- Holds three runs of cable above the live copper in a cart's drive cabinet.
- Datum: the face of a 15 mm aluminium chassis, y from its centreline. The chassis can be tapped where needed.
- Lengthwise there are 32 mm between the contactor and the motor controllers.
- A live copper bar, 24 wide, runs through that gap at y 0, its top at 74. Nearby screw heads reach 84.
- Cables run lengthwise and are strapped down with cable ties. Two power leads, 12 across, lie at y 0 and -50; a control bundle, 5 across, lies at y 45.
- The cabinet's lid is 199 above the chassis.
- The load is the cables' own weight and the jolts of slow travel. 30 a year.

Cables that sag on to a live bar could chafe through, so they need a shelf well above it that still fits a 32 mm gap. A strip of DC01, 20 mm wide and 2 mm thick, is bent to a hat shape. It has two legs, a flat top and a foot turned out at each side.

The top is 120 mm above the chassis. Its underside clears the bar by 44 mm, and 79 mm remain under the lid for the cables. At 150 mm wide it takes all three runs, and its legs stand well away from the bar.

Each run has its own pair of 6 mm holes, centred 3 mm outside the cable on either side, so that a tie pulls it straight down. The feet are 22 mm long, each with a 5.5 mm hole for an M5 screw into the chassis.

The strip is laser-cut and bent, then tumbled, which takes the sharp edges off before cables lie on them. Last it is powder-coated.

The model, in CadQuery:

```python
"""Cable bridge, modelled upside down: its top lies on z = 0 and its feet end at z = 120.
Turned over about the y axis it stands on the chassis, and each y stays as in the brief."""

import cadquery as cq

SIDES = (1, -1)  # left (+y), then right
CLEAR = {3: 3.2, 4: 4.5, 5: 5.5, 6: 6.6, 8: 9, 10: 11, 12: 13.5, 16: 17.5, 20: 22}
BOX_T = 2
BOX_R = 2
BOX_LIP = 22
BRIDGE_W = 150
BRIDGE_H = 120
BRIDGE_L = 20
TIES = {"feed": (0, 6), "charge": (-50, 6), "trunk": (45, 2.5)}  # place along the bridge, radius of the bundle
UNIT_SCREWS = {  # each unit's fixing holes about its middle
    "bridge": [(0, k * (BRIDGE_W / 2 + 13)) for k in SIDES],
}


def channel(length, width, height, t, r, lip):
    """A bent U across Y, standing on z = 0; lip turns its edges outward."""
    w = width / 2
    half = [(w, 0), (w, height - t), (w + lip, height - t), (w + lip, height), (w - t, height), (w - t, t)]
    body = (
        cq.Workplane("YZ")
        .polyline(half + [(-y, z) for y, z in reversed(half)])
        .close()
        .extrude(length / 2, both=True)
    )
    bends = [(w, 0, r + t), (w - t, t, r), (w, height - t, r), (w - t, height, r + t)]
    for y, z, radius in bends:
        for side in SIDES:
            body = body.edges(cq.selectors.NearestToPointSelector((0, side * y, z))).fillet(radius)
    return body


floor = [(0, y + k * (r + 3)) for y, r in TIES.values() for k in SIDES]

result = (
    channel(BRIDGE_L, BRIDGE_W, BRIDGE_H, BOX_T, BOX_R, BOX_LIP)
    .copyWorkplane(cq.Workplane("XY", origin=(0, 0, BRIDGE_H)))
    .pushPoints(floor)
    .hole(6)
    .copyWorkplane(cq.Workplane("XY", origin=(0, 0, BRIDGE_H)))
    .pushPoints(UNIT_SCREWS["bridge"])
    .hole(CLEAR[5])
)
```
